Design the large gear of a motor stage that two wrist axes of our robot share: 2,000 a year.

The motor pinion has 16 teeth of module 1.25, 20° pressure angle and a profile shift of +0.5. The centres are fixed at 95.625 mm, and the ratio should be close to 8.6:1. The pinion gives 18 N m, 36 N m at peak, in both directions, with backlash near 0.1 mm.

The shaft seat is 27.04 mm across and 26 mm long, with a key 8 x 7 x 22 mm sunk 4 mm. One end of the seat is a shoulder. At the other stands a roller bearing's inner ring, 34.7 mm across, whose outer ring must not be touched. From either end of the seat, the pinion's teeth cover 3 to 23 mm. One axis has the shoulder on the left, the other on the right. Everything runs in gear oil.

Fixed centres and a 16-tooth pinion call for 137 teeth, or 8.56:1. The pinion's shift of +0.5 keeps its few teeth from being undercut, so the wheel takes -0.5 and the centres stay as given. The tips are at 172.5 mm. Each tooth is thinned by 0.05 mm for its half of the backlash.

The teeth are 18 mm wide and stand in the middle of a 26 mm hub. The wheel is thus the same from both sides and fits either shaft. The hub's ends taper to 33 mm, so they press only on the bearing's inner ring.

At peak it passes 36 x 8.56 = 308 N m. Pressed onto the seat with 0.04 mm of interference, I estimate the solid disc holds about 330 N m by friction. The key is the reserve.

A slice of 16MnCr5 bar is turned, broached, hobbed and case-hardened; bore and flanks are then ground.

CAD program (build123d, mm):

```python
"""First wheel."""

import functools
import math
from collections import namedtuple
from build123d import *

Key = namedtuple("Key", "width height sunk")
KEYS = {12: Key(4, 4, 2.5), 22: Key(6, 6, 3.5), 24: Key(8, 7, 4), 27: Key(8, 7, 4), 35: Key(10, 8, 5)}  # DIN 6885 A, by the shaft
Seat = namedtuple("Seat", "at d depth floor lead corner", defaults=(None, 1, 0))  # floor: the inner diameter of its shoulder
Holes = namedtuple("Holes", "at spots d depth pitch sink reamed", defaults=(0, None, False))  # sink: (diameter, depth)
Slot = namedtuple("Slot", "at edge depth")
Groove = namedtuple("Groove", "at bore")
GROOVE_W = 3
GROOVE_DEPTH = 1.5
Gear = namedtuple("Gear", "module teeth z0 z1 shift thinned", defaults=(0, 0.025))  # thinned: off each tooth, half of its mesh's backlash


def up(z, x=0, y=0):
    return Plane((x, y, z), (1, 0, 0), (0, 0, 1))


def spot(r, angle, x=0, y=0):
    return x + r * math.cos(math.radians(angle)), y + r * math.sin(math.radians(angle))


def oblong(x0, x1, y0, y1, r=0):
    return [(x0, y0, r), (x1, y0, r), (x1, y1, r), (x0, y1, r)]


def tip(gear):
    return gear.module * (gear.teeth + 2 + 2 * gear.shift)


def keyway_top(d):
    return d / 2 + KEYS[d].height - KEYS[d].sunk + 0.3


def keyway(d, z0, z1):
    return Slot(up(z1), oblong(0, keyway_top(d), -KEYS[d].width / 2, KEYS[d].width / 2), z1 - z0)


FIRST_WHEEL = Gear(1.25, 137, 4, 22, -0.5, 0.05)
WHEEL_BORE = 27
WHEEL_HUB = 26


def wheel_section(gear, bore):
    face, hub = bore + 6, bore + 13
    return [(bore, 0, -0.5), (face, 0), (hub, 1.5), (hub, gear.z0), (tip(gear), gear.z0), (tip(gear), gear.z1), (hub, gear.z1), (hub, WHEEL_HUB - 1.5), (face, WHEEL_HUB), (bore, WHEEL_HUB, -0.5)]


def rounded_edges(points):
    """The edges round (x, y, corner): a corner above 0 is a radius, below 0 a chamfer."""
    if sum(a[0] * b[1] - a[1] * b[0] for a, b in zip(points, [*points[1:], points[0]])) < 0:
        points = points[::-1]
    stops = []
    for before, here, after in zip([points[-1], *points], points, [*points[1:], points[0]]):
        p, size = Vector(*here[:2]), here[2] if len(here) > 2 else 0
        a, b = (Vector(*before[:2]) - p).normalized(), (Vector(*after[:2]) - p).normalized()
        half = math.radians(a.get_angle(b)) / 2
        back = size / math.tan(half) if size > 0 else -size
        crown = p + (a + b).normalized() * (size / math.sin(half) - size) if size > 0 else None
        stops.append((p + a * back, crown, p + b * back))
    found = []
    for (start, crown, end), (onward, _, _) in zip(stops, [*stops[1:], stops[0]]):
        if crown is not None:
            found.append(Edge.make_three_point_arc(start, crown, end))
        elif (end - start).length > 1e-6:
            found.append(Edge.make_line(start, end))
        if (onward - end).length > 1e-6:
            found.append(Edge.make_line(end, onward))
    return found


def outline(at, points):
    with BuildSketch(at) as sketch:
        make_face(rounded_edges(points))
    return sketch.sketch


def slab(at, points, depth, mode=Mode.ADD, taper=0):
    extrude(outline(at, points), abs(depth), at.z_dir * math.copysign(1, depth), taper=taper, mode=mode)


def drum(at, profile, mode=Mode.ADD):
    """A revolve about at's z through (diameter, z, corner)."""
    section = outline(Plane(at.origin, at.x_dir, -at.y_dir), [(d / 2, *rest) for d, *rest in profile])
    revolve(section, Axis(at.origin, at.z_dir), mode=mode)


def round_tool(at, profile):
    with BuildPart() as tool:
        drum(at, [(0, profile[0][1]), *profile, (0, profile[-1][1])])
    return tool.part


def machine(cuts):
    """Cuts the grooves and slots, bores the seats, with their lead-in chamfers, and drills and taps the holes."""
    for at, bore in (cut for cut in cuts if isinstance(cut, Groove)):
        drum(at, oblong(bore, bore + 2 * GROOVE_W, -GROOVE_DEPTH, 0), Mode.SUBTRACT)
    for slot in (cut for cut in cuts if isinstance(cut, Slot)):
        slab(slot.at, slot.edge, -slot.depth, Mode.SUBTRACT)
    for seat in (cut for cut in cuts if isinstance(cut, Seat)):
        mouth = [(seat.d + 2 * seat.lead, 0), (seat.d, -seat.lead)] if seat.lead else [(seat.d, 0)]
        add(round_tool(seat.at, [*mouth, (seat.d, -seat.depth, seat.corner)]), mode=Mode.SUBTRACT)
    drills = []
    for holes in (cut for cut in cuts if isinstance(cut, Holes)):
        steps = [(holes.sink[0], 0), (holes.sink[0], -holes.sink[1]), (holes.d, -holes.sink[1])] if holes.sink else [(holes.d, 0)]
        steps.append((holes.d, -holes.depth))
        if holes.pitch:
            steps += [(holes.d - holes.pitch, -holes.depth), (holes.d - holes.pitch, -holes.depth - 2 * holes.pitch)]
        drill = round_tool(Plane.XY, steps)
        drills += [holes.at.location * Pos(x, y) * drill for x, y in holes.spots]
    if drills:
        add(drills, mode=Mode.SUBTRACT)


def tooth_edges(gear):
    """Involute teeth of 20 degrees, one of them on +x."""
    pitch_r, pressure = gear.module * gear.teeth / 2, math.radians(20)
    base_r, tip_r = pitch_r * math.cos(pressure), tip(gear) / 2
    root_r = tip_r - 2.25 * gear.module
    thick = gear.module * (math.pi / 2 + 2 * gear.shift * math.tan(pressure)) - gear.thinned

    def flank(r, side, k):
        roll = math.acos(min(base_r / r, 1))
        half = thick / 2 / pitch_r + math.tan(pressure) - pressure - math.tan(roll) + roll
        return Vector(*spot(r, 360 * k / gear.teeth + side * math.degrees(half)))

    foot_r, found, arcs = max(base_r, root_r), [], 1 if gear.teeth > 40 else 3
    radii = [math.sqrt(foot_r ** 2 + (tip_r ** 2 - foot_r ** 2) * (n / 2 / arcs) ** (1 if arcs == 1 else 1.5)) for n in range(2 * arcs + 1)]
    for k in range(gear.teeth):
        for side in (-1, 1):
            found += [Edge.make_three_point_arc(*(flank(r, side, k) for r in radii[2 * n:2 * n + 3])) for n in range(arcs)]
            if foot_r > root_r:
                found.append(Edge.make_line(flank(root_r, side, k), flank(foot_r, side, k)))
        found.append(Edge.make_line(flank(tip_r, -1, k), flank(tip_r, 1, k)))
        found.append(Edge.make_line(flank(root_r, 1, k), flank(root_r, -1, k + 1)))
    return found


def cut_teeth(gear):
    with BuildSketch(up(gear.z0)) as gaps:
        add(Face(Wire.make_circle(tip(gear) / 2 + 2), [Wire.combine(tooth_edges(gear._replace(shift=gear.shift - 0.002)))[0]]))
    extrude(gaps.sketch, gear.z1 - gear.z0, (0, 0, 1), clean=False, mode=Mode.SUBTRACT)


def turned(profile, cuts=(), gear=None):
    with BuildPart() as piece:
        drum(Plane.XY, profile)
        machine(cuts)
        if gear:
            cut_teeth(gear)
    return piece.part


@functools.cache
def make_first_wheel():
    return turned(wheel_section(FIRST_WHEEL, WHEEL_BORE), [keyway(WHEEL_BORE, 0, WHEEL_HUB)], FIRST_WHEEL)


result = make_first_wheel()
```
